Two of the hand latches on our test table need a handle. The latch's bolt is a 16 mm steel bar. Fingers swing it through 90°, and a helical slot in the latch's body turns that swing into 9 mm of travel. The handle stands square out of the bolt and runs in this slot, which is made for a 6 mm round. The body's front face is 10 mm from the bolt's axis.

In the bolt a 6 mm bore goes in from one side as far as the axis. Its mouth is 7 mm from the axis. From there an M5 thread runs on through the other half, 8 mm long. A spring detent resists with up to 30 N. Design for a rough pull of 100 N at the tip. It is touched with bare hands, indoors. Forty a year.

A thread alone would make a poor root for a lever, so the stem itself goes 7 mm into the bolt's bore and takes the bending. The M5 stud behind it only pulls it in. A groove of 3.8 mm between the two lets the thread run out, so the stem seats fully. Fingers that twist the round knob could unscrew it, so stem and thread go in with retaining compound.

The stem is 5.96 mm, a close fit in the 6 mm bore and free in the slot. The handle stands 50 mm out from the bore's mouth and ends in a knob 12 mm across and 12 mm long, with chamfered edges for the fingers. A pull of 100 N at the tip, 50 mm out, gives 5 N m and about 240 MPa in the stem. That is high for mild steel but easy for 42CrMo4.

It is all one turned piece from bar, nickel-plated against sweat.

CAD program (CadQuery, mm):

```python
"""Latch handle; z = 0 on the mouth of the bolt's bore, 7 mm from the bolt's axis, and z points out to the knob."""

import cadquery as cq

HANDLE_D = 6
HANDLE_L = 50
HANDLE_SEAT = 7
KNOB_D = 12
HANDLE_STEM, HANDLE_STUD, KNOB_L, KNOB_EDGE = HANDLE_D - 0.04, HANDLE_SEAT + 7.5, 12, 1.5
HANDLE_RELIEF = (3.8, -HANDLE_SEAT - 2, -HANDLE_SEAT)

d, low, high = HANDLE_RELIEF

stud = (
    cq.Workplane("XY", origin=(0, 0, -HANDLE_STUD))
    .circle(5 / 2)
    .extrude(low + HANDLE_STUD)
    .faces("<Z")
    .edges()
    .chamfer(0.6)
)
neck = cq.Workplane("XY", origin=(0, 0, low)).circle(d / 2).extrude(high - low)
stem = (
    cq.Workplane("XY", origin=(0, 0, high))
    .circle(HANDLE_STEM / 2)
    .extrude(HANDLE_L - KNOB_L - high)
)
knob = (
    cq.Workplane("XY", origin=(0, 0, HANDLE_L - KNOB_L))
    .circle(KNOB_D / 2)
    .extrude(KNOB_L)
    .edges("%CIRCLE")
    .chamfer(KNOB_EDGE)
)

result = stud.union(neck).union(stem).union(knob)
```
